- Driven pulley that rolls a camera gimbal, 30° each way.
- Datum: the outer face of the shaft's bearing, z outward.
- Shaft 7.98 mm, ending at z = 21, with a flat 0.7 mm deep over its last 10 mm. The pulley must bear on the bearing's inner ring only, up to 10.5 mm across, and so locate the shaft.
- Belt: HTD 3M, 6 mm wide, middle at z = 9.4. The servo's pulley has 20 teeth and flanges on both sides; the reduction is 4.5.
- Screw heads stand 2.5 mm proud of the datum, out to 13 mm radius. A fixed sensor leaves 45.2 mm of radius free.
- Torque: 5 N m at stall.
- It must come off with a hex key. Light; 200 a year.

The reduction asks for 90 teeth, 86 mm of pitch diameter. The small pulley already guides the belt on both sides, so one flange is enough here. It is 88 mm across and clears the sensor by 1.2 mm.

A neck 10.5 mm across bears on the inner ring and carries the rim out to z = 4.9, which is 2.4 mm clear of the screw heads. The hub continues to z = 21. Its M5 set screw sits at 16.5, above the rim's edge at 12.9, so a key reaches it straight across.

I mill it from 6061 plate. Grooves, web and hub come from one piece, so the teeth run true to the bore. The web is 2.5 mm thick: a bar 26 mm wide that forks to the rim at each end, crossed by a 4.5 mm spoke. The openings between save mass, and about 1.8 mm of rim remains under the grooves.

The part in CadQuery (millimetres):

```python
"""Roll pulley."""

import math
import cadquery as cq

SIDES = (-1, 1)
PLATE = 2
M5 = 5
LEAD_IN = 0.3
CLAMP_H = 16
SKIN = CLAMP_H + PLATE  # from a tube's axis to the outer face of its plates
SERVO_EAR_T = 2.5
SPLINE_Z = 12.1
BELT_PITCH = 3
BELT_LAND = 0.38
GROOVE_W, GROOVE_DEEP, PULLEY_FACE, FLANGE_T = 2, 1.3, 7, 1
BIG_TEETH = 90
BIG_FLANGE = 88
SMALL_HUB_H = 2
BELT_Z = SPLINE_Z + SMALL_HUB_H + FLANGE_T + PULLEY_FACE / 2
SHAFT_D = 8
SHOULDER_D = 10.5
HOLDER_H = 6.5
HOLDER_FACE = SKIN + HOLDER_H
ROLL_SERVO_LIFT = 30
ROLL_SERVO_Y = SKIN + ROLL_SERVO_LIFT + PLATE  # from the post's axis to the back of the servo's plate
ROLL_BELT_Y = ROLL_SERVO_Y + SERVO_EAR_T - BELT_Z
WEB_BAR, WEB_BRANCH, BRANCH_W, WEB_R, WEB_HOLE = (26, 62), ((9, 27.5), (24, 33)), 4.5, 1.7, (17.5, 12)
TILT_BELT_X = CLAMP_H - SERVO_EAR_T + BELT_Z
TILT_RIM_D = 79
TILT_HUB_D = 18
TILT_HUB_H = 19.2
TILT_SCREW_Z = 14.7
TILT_WEB = 2.5
TILT_RIM_Z = TILT_BELT_X - PULLEY_FACE / 2 - FLANGE_T - HOLDER_FACE
ROLL_RIM_LIFT = ROLL_BELT_Y - TILT_BELT_X  # the roll pulley has the tilt pulley's rim and hub, on a longer neck


def polar(radius, angle):
    return radius * math.cos(math.radians(angle)), radius * math.sin(math.radians(angle))


def turned(x, y, angle):
    c, s = polar(1, angle)
    return x * c - y * s, x * s + y * c


def pitch_radius(teeth):
    return teeth * BELT_PITCH / (2 * math.pi)


def pulley_teeth(teeth):
    """Round HTD grooves; groove 0 lies on x."""
    tip, half, step = pitch_radius(teeth) - BELT_LAND, GROOVE_W / 2, 360 / teeth
    floor, mouth = tip - GROOVE_DEEP, math.sqrt(tip ** 2 - half ** 2)
    wheel = cq.Workplane("XY").moveTo(mouth, -half)
    for k in range(teeth):
        a = k * step
        wheel = (
            wheel.lineTo(*turned(floor + half, -half, a))
            .threePointArc(polar(floor, a), turned(floor + half, half, a))
            .lineTo(*turned(mouth, half, a))
            .threePointArc(polar(tip, a + step / 2), turned(mouth, -half, a + step))
        )
    return wheel.close().extrude(PULLEY_FACE)


def spoked_pulley(lift, windows):
    """Its neck bears on the bearing's inner ring, and so locates the shaft."""
    rim, high = TILT_RIM_Z + lift, TILT_HUB_H + lift
    neck = cq.Workplane("XY").circle(SHOULDER_D / 2).extrude(rim)
    hub = cq.Workplane("XY", origin=(0, 0, rim)).circle(TILT_HUB_D / 2).extrude(high - rim)
    pocket = cq.Workplane("XY", origin=(0, 0, rim + TILT_WEB)).circle(TILT_RIM_D / 2).extrude(PULLEY_FACE)
    bore = cq.Workplane("XY").circle(SHAFT_D / 2).extrude(high)
    screw = cq.Workplane("YZ", origin=(0, 0, TILT_SCREW_Z + lift)).circle(M5 / 2).extrude(TILT_HUB_D)
    return (
        cq.Workplane("XY", origin=(0, 0, rim))
        .circle(BIG_FLANGE / 2)
        .extrude(FLANGE_T)
        .union(pulley_teeth(BIG_TEETH).translate((0, 0, rim + FLANGE_T)))
        .cut(pocket)
        .cut(windows)
        .union(neck)
        .union(hub)
        .cut(bore)
        .cut(screw)
    )


window_h = TILT_HUB_H + ROLL_RIM_LIFT
windows = (
    cq.Workplane("XY")
    .circle(TILT_RIM_D / 2 - LEAD_IN)
    .extrude(window_h)
    .cut(cq.Workplane("XY").rect(*WEB_BAR).extrude(window_h))
    .cut(cq.Workplane("XY").rect(TILT_RIM_D, BRANCH_W).extrude(window_h))
)
(root_x, root_y), (tip_x, tip_y) = WEB_BRANCH
branch_l = math.hypot(tip_x - root_x, tip_y - root_y)
branch_angle = math.degrees(math.atan2(tip_y - root_y, tip_x - root_x))
for i in SIDES:
    for j in SIDES:
        windows = windows.cut(
            cq.Workplane("XY")
            .center(i * (root_x + tip_x) / 2, j * (root_y + tip_y) / 2)
            .slot2D(branch_l + BRANCH_W, BRANCH_W, i * j * branch_angle)
            .extrude(window_h)
        )
windows = windows.edges("|Z").fillet(WEB_R)
windows = windows.union(
    cq.Workplane("XY")
    .pushPoints([(0, s * WEB_HOLE[0]) for s in SIDES])
    .circle(WEB_HOLE[1] / 2)
    .extrude(window_h)
)

result = spoked_pulley(ROLL_RIM_LIFT, windows)
```
